The wire feeder rides on a bracket that sticks out behind the robot's elbow, and the bare bracket is too springy. Design a stiffener for its long edges, one on each, 600 a year.

Take x rearward and z up from the elbow's axis. The bracket is an L of 8 mm steel plate, 100 wide. Its upright's mounting face is at x = -72 and it stands up to z = 178. Its floor lies between z = 86.5 and 94.5 and ends at x = 310. The feeder weighs 12 kg with its cables, centred at x = 202.

Beyond x = 62, nothing may rise above the floor's top, as the feeder's wider support lies there. Below, a gear unit with its screw heads fills a radius of 73 about the elbow's axis. Stiffness matters more than strength: I want several times that of the bare plate.

As a cantilever of 274 mm, the bare floor has I = 100 × 8³/12 = 4,270 mm⁴ and sags 0.9 mm under 118 N. It needs depth, not thickness.

So each edge gets a flat plate standing upright, 4 thick. In the corner it is a gusset, sloping from z = 168 at the upright down to 102 at x = 60, just short of the feeder's support. Behind that it may not rise above the floor, so it becomes a web that hangs down to z = 68. With two such webs the section there has about 31,000 mm⁴, seven times the bare plate. Toward x = 300, where the moment fades, the web tapers to 12 deep.

Over the gear unit the lower edge lifts to z = 78, which keeps it nearly 78 from the axis. S355 matches the bracket and welds readily to it. Each cheek is one laser cut, and one shape serves both edges.

The model, in build123d:

```python
"""Bracket cheek. Stitch-welded to each edge of the feeder's bracket: a gusset in its corner, and a web under the feeder's support.
The stitches lie above and below the floor in turn as far as x = 60, and only below it from there on, as a bead on top would lift the support.
On the upright they lie only at its rear, as a bead in front would hold its mounting face off the elbow.
Drawn lying flat: x is rearward and y is up, both from the elbow's axis."""

import math
from build123d import *

def figure(points, radius=0):
    """A face through corners (u, v) or (u, v, radius)."""
    if sum(a[0] * b[1] - b[0] * a[1] for a, b in zip(points, [*points[1:], points[0]])) < 0:
        points = points[::-1]
    tips, edges, turns = [Vector(p[:2]) for p in points], [], []
    for k, (p, tip) in enumerate(zip(points, tips)):
        r = p[2] if len(p) > 2 else radius
        a, b = (tips[k - 1] - tip).normalized(), (tips[(k + 1) % len(tips)] - tip).normalized()
        half = math.radians(a.get_angle(b)) / 2
        leg, crown = (r / math.tan(half), (a + b).normalized() * (r / math.sin(half) - r)) if r else (0, Vector())
        turns.append((tip + a * leg, tip + crown, tip + b * leg))
    for (start, middle, end), after in zip(turns, turns[1:] + turns[:1]):
        if start != end:
            edges.append(Edge.make_three_point_arc(start, middle, end))
        if end != after[0]:
            edges.append(Edge.make_line(end, after[0]))
    return Face(Wire(edges))


RIB_T = 4  # the plate's thickness
CHEEK = [(-72, 168, 3), (-60, 168, 8), (60, 102, 4), (60, 94), (300, 94), (300, 82, 4), (130, 68, 60), (44, 68, 20), (10, 78, 20), (-72, 78, 12)]

with BuildPart() as part:
    with BuildSketch():
        add(figure(CHEEK))
    extrude(amount=RIB_T)

result = part.part
```
